This part fixes one landing leg under a drone's hub. The datum is the point where the leg's axis meets the hub's flat underside.

- Leg: aluminium tube, 17.2 mm outside, 1 mm wall, running down and outward at 20 degrees from vertical. Its end stops 6.4 mm short of the datum. A 3 mm hole crosses it 25.4 mm from the datum, in the plane in which it leans.
- Hub: four M3 threads in or just behind a metal plate, 14.8 mm fore and aft of the datum, in rows 5.7 mm outward and 8.3 mm inward. The plate lies 4 mm above the underside, behind plastic with 6.2 mm holes.
- Hard landing: 140 N up the leg and up to 21 N m spreading it outward.
- The leg must come off for repair, and the screws must stay tight for years.
- Wet grass, mud, spray. 8,000 a year.

An angled tube on a flat flange is awkward to machine and easy to mould, so at 8,000 a year I choose glass-filled nylon. The mould parts fore and aft, in the plane of the leg's axis, and slides form the bore and the top.

The bore is 17.35 mm and holds 30 mm of leg, which ends against a ledge that takes the 140 N. A 3 mm cross hole takes a spring pin that keeps the leg in and can be driven out.

The body is 21.6 mm across at its mouth. At the pin's hole, 21 N m on about 490 mm³ gives 43 MPa at most. The body itself leads that moment into the 4 mm flange: just below it, 21 N m on about 660 mm³ gives 32 MPa. The gussets brace the leg fore and aft; at the flange they lie near the neutral axis of this bending and add little. The two outer ribs stand less than 0.5 mm out of the body and add next to nothing.

Nylon creeps under a screw, so the four flange holes are 5 mm, for pressed-in metal limiters. These reach through the hub's plastic to the plate, and the screws clamp metal on metal.

The part in build123d (millimetres):

```python
"""Leg socket."""

import math
from build123d import *

ARM_Z = 466  # the arms' height above the ground, from which TUB_BOTTOM is measured
TUB_BOTTOM = -26
CLAMP_RS = (91, 124.5)
CLAMP_BOLT = 21.5
LIMITER_D = 5
TRACK, LEG_X, SPLAY = 506, 58, 20
LEG_D = 17.2
LEG_TO = 448
GEAR_BORE = LEG_D + 0.15
LEG_PIN_AT = 429
FOOT_D = 26
SOCKET_D, SOCKET_END, SOCKET_FLANGE, SOCKET_PITCH, SOCKET_RIB_X = 21.6, 418, 4, 14, 4.5
SPRING_PIN_D = 3
UP = (Align.CENTER, Align.CENTER, Align.MIN)
SIN, COS = math.sin(math.radians(SPLAY)), math.cos(math.radians(SPLAY))
SKID_Z = FOOT_D / 2
SOCKET_TOP = (ARM_Z + TUB_BOTTOM - SKID_Z) / COS  # where the leg's axis meets the hub's underside; stations are measured up the leg from the axis of the skid at its foot
SOCKET_Y = TRACK / 2 - SOCKET_TOP * SIN


def on_arm(angle, r, t):
    """The place in plan that lies r along an arm and t to its left."""
    a = math.radians(angle)
    return r * math.cos(a) - t * math.sin(a), r * math.sin(a) + t * math.cos(a)


SHARED_X, SHARED_Y = on_arm(45, CLAMP_RS[1], CLAMP_BOLT)  # one screw of each leg socket goes on into an arm clamp
SOCKET_HOLES = [(side * (SHARED_X - LEG_X), SOCKET_Y - SHARED_Y + k * SOCKET_PITCH) for side in (-1, 1) for k in (0, 1)]


def both_sides(side):
    """A closed outline, anticlockwise, from the half of it that has y > 0."""
    return [(x, -y) for x, y in side] + list(side[::-1])


def turned(profile, axis=Axis.X):
    """A body of revolution from (station, radius) pairs."""
    with BuildPart() as body:
        with BuildSketch(Plane.XZ):
            Polygon(*(profile if axis == Axis.X else [(r, s) for s, r in profile]), align=None)
        revolve(axis=axis)
    return body.part


def cross_holes(places, diameter):
    """Holes along y, at (x, z)."""
    with BuildPart() as holes:
        with BuildSketch(Plane.XZ):
            with Locations(places):
                Circle(diameter / 2)
        extrude(amount=30, both=True)
    return holes.part


def lead_in(start, end):
    """A bore for the gear's tube, with a lead-in at its start."""
    way, bore = math.copysign(1, end - start), GEAR_BORE / 2
    return [(start - way, 0), (start - way, bore + 0.4), (start, bore + 0.4), (start + 0.6 * way, bore), (end, bore), (end, 0)]


def leg_plane(station):
    """In a leg socket: square to the leg, z up along it."""
    return Plane(origin=(0, (station - SOCKET_TOP) * SIN, (station - SOCKET_TOP) * COS), x_dir=(1, 0, 0), z_dir=(0, SIN, COS))


def socket_moulding():
    wide, deep, outer = SHARED_X - LEG_X + 4.2, SOCKET_PITCH / 2 + 4.2, SOCKET_D / 2
    middle, length = SOCKET_Y - SHARED_Y + SOCKET_PITCH / 2, SOCKET_TOP - SOCKET_END
    with BuildPart() as socket:
        with BuildSketch():  # the gussets, fore and aft
            Polygon(*both_sides(((-wide, 1.1), (0, 1.3), (wide, 1.1))), align=None)
        extrude(amount=-30)
        with BuildSketch(Plane.XZ):
            Polygon((-2, -28), (2, -28), (10.5, -25), (wide - 0.5, -2), (0.5 - wide, -2), (-10.5, -25), align=None)
        extrude(amount=5, both=True, mode=Mode.INTERSECT)
        with BuildPart():  # the flange
            with BuildSketch() as flange:
                with Locations((0, middle)):
                    Polygon(*both_sides(((-wide, deep), (0, 14), (wide, deep))), align=None)
                fillet(flange.vertices().filter_by(lambda v: abs(v.X) > 1), 4)
            extrude(amount=-2 * SOCKET_FLANGE)
            with BuildSketch(Plane.XZ):
                Polygon((0, -SOCKET_FLANGE - 0.13), (20, 0.06 - SOCKET_FLANGE), (20, 1), (-20, 1), (-20, 0.06 - SOCKET_FLANGE), align=None)
            extrude(amount=20, both=True, mode=Mode.INTERSECT)
        with Locations(leg_plane(SOCKET_END)):
            Cone(outer, outer + 0.4, length + 5, align=UP)
        for x in (-SOCKET_RIB_X, SOCKET_RIB_X):  # two ribs on the outer side
            for station, out, thick in ((SOCKET_END + 21, 9.4, 1.2), (SOCKET_TOP + 2, 11.2, 1.7)):
                with BuildSketch(leg_plane(station)):
                    with Locations((x, -(out + 8) / 2)):
                        Rectangle(thick, out - 8)
            loft(ruled=True)
        Box(80, 80, 20, align=UP, mode=Mode.SUBTRACT)
        with Locations(leg_plane(SOCKET_END)):
            add(turned(lead_in(0, LEG_TO - SOCKET_END), Axis.Z), mode=Mode.SUBTRACT)
        with Locations(leg_plane(LEG_TO - 0.5)):  # the leg stands against a ledge
            Cone(LEG_D / 2 - 1.4, LEG_D / 2 - 1.2, 15, align=UP, mode=Mode.SUBTRACT)
    return socket.part


with BuildPart() as socket:
    add(socket_moulding())
    with Locations(leg_plane(LEG_PIN_AT)):
        add(cross_holes([(0, 0)], SPRING_PIN_D), mode=Mode.SUBTRACT)
    with Locations(SOCKET_HOLES):
        Cylinder(LIMITER_D / 2, 2 * SOCKET_FLANGE + 1, mode=Mode.SUBTRACT)

result = socket.part
```
